A flat steel crank arm, 18 mm wide and 4 mm thick, must drive a lead screw through this hub. The screw's plain 11.9 mm end reaches 14.5 mm past a bronze bearing flange, 22 mm across, and has a 5 mm cross hole 7.5 mm from it. A hand puts 200 N on the arm at 105 mm radius, in both directions. The hub also turns against the flange and takes the screw's thrust there, 4.2 kN in use and 8 kN at a stop; friction on that face should be as high as the flange allows, since it helps to hold the load. 10,000 a year.

Torque is 200 x 105 = 21 Nm, and it reverses, so the hub is pinned through instead of threaded. Across an 11.9 mm shaft the 5 mm pin sees 1.8 kN on each side from this, and 4 kN from the thrust at a stop. Together that is 4.4 kN, half of its 8.8 kN a side.

I turn the hub from 24 mm hexagon bar, 15 mm long. A flat gives the drill a square start for the pin hole, and the outer face is broad enough to weld round the 18 mm arm. Mild steel S235 welds without care. Plating comes after welding.

The bore is 12 mm. A recess, 17 mm across and 1 mm deep, keeps the hub off the flange's inner part, so it rubs from 17 to 22 mm. That raises the mean friction radius from 8.5 to 9.75 mm, with 52 MPa on the flange at 8 kN.

The part in CadQuery (millimetres):

```python
"""Crank hub."""

from math import cos, radians, tan
import cadquery as cq

PIN_D = 5
BORE = 12
HEX_AF = 24
HEX_L = 15
RECESS_D = 17
HUB_RECESS = 1


def hexagon(across_flats, height):
    """A hexagon on z = 0, flats facing Y, its corners chamfered at 30 degrees."""
    r = across_flats / 2
    corner = r / cos(radians(30))
    drop = (corner - r) * tan(radians(30))
    envelope = (
        cq.Workplane("XZ")
        .polyline([
            (0, 0),
            (r, 0),
            (2 * corner - r, 2 * drop),
            (2 * corner - r, height - 2 * drop),
            (r, height),
            (0, height),
        ])
        .close()
        .revolve(360, (0, 0, 0), (0, 1, 0))
    )
    return cq.Workplane("XY").polygon(6, 2 * corner).extrude(height).intersect(envelope)


pin_hole = (
    cq.Workplane("XZ", origin=(0, 0, HEX_L / 2))
    .circle(PIN_D / 2)
    .extrude(HEX_AF, both=True)
)

result = (
    hexagon(HEX_AF, HEX_L)
    .faces("<Z")
    .workplane()
    .cboreHole(BORE, RECESS_D, HUB_RECESS)
    .cut(pin_hole)
)
```
